- Upright of a small sliding bracket that carries a motor-driven friction wheel.
- Datum: middle of the lower edge, on the front face.
- Behind it, at the foot: a saddle 42 mm wide and 6 mm thick, with four M3 threads 3 mm up, at 7.5 and 17.5 mm each side.
- Behind it, on the centre line: a rib with M3 threads 16 and 35 mm up.
- In front: a motor shelf 42 mm wide, from 70 to 76 mm up, with four M3 threads 73 mm up at the same spacing as the saddle's.
- Wheel: 60 mm diameter, from 42 to 68 mm up, its upright axis 29 mm in front of the datum face.
- Load: about 20 N on the lower half of the wheel's rim, pushing backward; 180 N if it jams.
- 60 needed a year.

The wheel's radius is 30 mm but its axis is only 29 mm away, so the tyre reaches 1 mm behind the front face. A recess 2 mm deep gives it 1 mm of air. At 28 mm high it also leaves 1 mm above and below the tyre.

The plate is 42 mm wide, like its neighbours, and 6 mm thick. A jam puts 180 N at up to 55 mm up, 49 mm above the saddle's top. Without any help from the rib that is 8.8 N m on a 42 × 6 mm section, or 35 MPa. At the recess's upper end, where 4 mm remain, a push at the tyre's lower edge gives 4.9 N m and at most 43 MPa.

All ten screws pass through plain 3.4 mm holes, so the threads stay in the neighbours. The plate is 112 mm high with 5 mm chamfers at its top corners. It is milled from 6061-T6 and anodised.

The part in build123d (millimetres):

```python
"""Wheel upright. Lying on its front: x across, y up from its lower edge. The recess clears the tyre."""

from build123d import *

DOWN = (0, 0, -1)
CLEAR = {3: 3.4, 4: 4.5, 5: 5.5, 6: 6.6, 8: 9, 10: 11}
TYRE_Z = 70
TYRE_H = 26
GUIDE_H = 28
BRACKET_W = 42
BRACKET_T = 6
BRACKET_H = 112
BRACKET_Z = GUIDE_H + BRACKET_T
BRACKET_SCREW_V, TYRE_RECESS = (-17.5, -7.5, 7.5, 17.5), 2
GUSSET_SCREW_Z = (10, 29)
SHELF_Z = 104


def facing(spot, out, x=None):
    return Plane(origin=spot, x_dir=x, z_dir=out).location


def about(size, middle=0):
    return middle - size / 2, middle + size / 2


def block(x, y, z, r=0, mode=Mode.ADD):
    with BuildSketch(Plane.XY.offset(z[0])) as outline:
        with Locations((sum(x) / 2, sum(y) / 2)):
            RectangleRounded(x[1] - x[0], y[1] - y[0], r) if r else Rectangle(x[1] - x[0], y[1] - y[0])
    extrude(outline.sketch, z[1] - z[0], mode=mode)


def pocket(x, y, z, r=0):
    block(x, y, z, r, Mode.SUBTRACT)


def drill(spots, out, d, depth, lead_in=0):
    below = dict(align=(Align.CENTER, Align.CENTER, Align.MAX), mode=Mode.SUBTRACT)
    with Locations(*[facing(s, out) for s in spots]):
        Cylinder(d / 2, depth, **below)
        if lead_in:
            Cone(d / 2, d / 2 + lead_in, lead_in, **below)


UPRIGHT_SCREWS = ([(v, GUIDE_H + BRACKET_T / 2) for v in BRACKET_SCREW_V] + [(0, BRACKET_Z + z) for z in GUSSET_SCREW_Z])
SHELF_SCREWS = [(v, SHELF_Z - BRACKET_T / 2) for v in BRACKET_SCREW_V]

with BuildPart() as p:
    block(about(BRACKET_W), (0, BRACKET_H), (0, BRACKET_T))
    chamfer(p.edges().filter_by(Axis.Z).group_by(Axis.Y)[-1], 5)
    pocket(about(28), about(TYRE_H + 2, TYRE_Z + TYRE_H / 2 - GUIDE_H), (0, TYRE_RECESS), 3.5)
    drill([(v, z - GUIDE_H, 0) for v, z in UPRIGHT_SCREWS + SHELF_SCREWS], DOWN, CLEAR[3], BRACKET_T)

result = p.part
```
